For a battery change, a walking robot is hung from a workshop hoist. Four of these parts on its deck take the sling.

- Deck: 3 mm aluminium sheet, reachable from below. Each part has two 4.5 mm holes, 50 mm apart. The deck's edge runs parallel to them, 9 mm away, and the part must not overhang it. At the two rear parts a whip antenna stands beside the rearmost hole; its base is 28 mm across, with its centre 29 mm inboard of the row of holes.
- Sling: hooks or eyes up to 35 mm wide and 15 mm thick must pass through.
- Load: the laden robot weighs 99 kg. If the sling hangs unevenly, two parts carry it all, 490 N each.
- No sharp edges at the top, where hands and cables pass.
- Used outdoors.
- 40 a year.

A flat arch cut from 12 mm plate needs no bending or welding, and at 40 a year the laser needs no tool. It is 62 mm long and 23 mm high, and its 12 mm width stays inside the deck's edge.

The opening is 38 × 17 mm, so the hook passes with room to spare where nothing stands before it. That leaves a 6 mm bar above it. With 490 N in the middle of a 38 mm span, even without counting on stiff ends, the stress is 490 × 38/4/69.8 = 67 MPa, about a quarter of what 6061-T6 bears.

Each foot is 12 mm long, with an M4 thread 11 mm deep in its centre. Screws come up from below the deck, so the arch needs no flange that could catch the sling. At the two rear arches the antenna's base stands 9 mm from one foot, so the sling must be kept clear of the whip when it is hooked in. The base's centre lies 2 mm behind the hole, so it also reaches 14 − 2 − 6 = 6 mm across the opening. That leaves 32 mm free, and a 35 mm hook doesn't pass there. Before the deck is drilled, both antennas must be moved 12 mm to the rear, where their bases clear the opening by 6 mm. The outer top corners are rounded by 5 mm, and the opening's by 4.5 mm. But that rounds the arch only as seen from the side: with the long edges along both faces left square, as the laser cuts them, hands, cables and sling would still meet sharp edges. So a corner-rounding cutter rounds the edges of the top and of the opening by 1 mm on both faces. That takes 3% off the bar's section modulus, from 72 to 69.8 mm³, and the stress above allows for it.

The part in OpenSCAD (millimetres):

```openscad
// Lifting bar. Takes the hoist's sling. Its feet stand on y = 0.

$fn = 96;

TAPPED = 12;
HANDLE = [62, 12, 23];
HANDLE_HOLES = 50;
HANDLE_BAR = 6;  // leaves 38 x 17 for a hook or a sling's eye
HANDLE_ROUND = 1;  // on the long edges, which hands, cables and sling meet

long = HANDLE[0];
wide = HANDLE[1];
high = HANDLE[2];
outer_r = 5;
inner_r = 4.5;
opening = [long - 24, high - HANDLE_BAR];
eps = 0.01;

// A disc across the bar's width, with rounded rims
module rounded_disc() {
    hull()
        rotate_extrude()
            for (z = [-1, 1])
                translate([outer_r - HANDLE_ROUND, z * (wide / 2 - HANDLE_ROUND)])
                    circle(HANDLE_ROUND);
}

// The outside, carried on below the feet
module outside() {
    hull()
        for (x = [-1, 1], y = [-outer_r, high - outer_r])
            translate([x * (long / 2 - outer_r), y, 0])
                rounded_disc();
}

// Half the opening's section: it flares by the rounding at both faces
module flare(reach, back = 0) {
    steps = $fn / 4;
    arc = [for (i = [0:steps])
        let (a = 90 * i / steps)
        [reach + HANDLE_ROUND * (1 - cos(a)),
         wide / 2 - HANDLE_ROUND * (1 - sin(a))]];
    top = wide / 2 + eps;
    polygon(concat(
        [[-back, -top], [reach + HANDLE_ROUND, -top]],
        [for (i = [steps:-1:0]) [arc[i][0], -arc[i][1]]],
        arc,
        [[reach + HANDLE_ROUND, top], [-back, top]]
    ));
}

module inside() {
    corner = [opening[0] / 2 - inner_r, opening[1] - inner_r];

    for (side = [0, 1])
        mirror([side, 0, 0]) {
            translate([corner[0], corner[1], 0])
                rotate_extrude()
                    flare(inner_r);
            // along the leg
            translate([0, corner[1], 0])
                rotate([90, 0, 0])
                    linear_extrude(corner[1] + eps)
                        flare(opening[0] / 2, 1);
        }

    // along the bar
    translate([0, corner[1], 0])
        rotate([90, 0, 90])
            linear_extrude(2 * corner[0], center = true)
                flare(inner_r, 1);
}

difference() {
    outside();

    // the feet end square at y = 0
    translate([-long, -high, -wide])
        cube([2 * long, high, 2 * wide]);

    inside();

    for (side = [-1, 1])
        translate([side * HANDLE_HOLES / 2, -eps, 0])
            rotate([-90, 0, 0])
                cylinder(r = 2, h = TAPPED - 1 + eps);
}
```
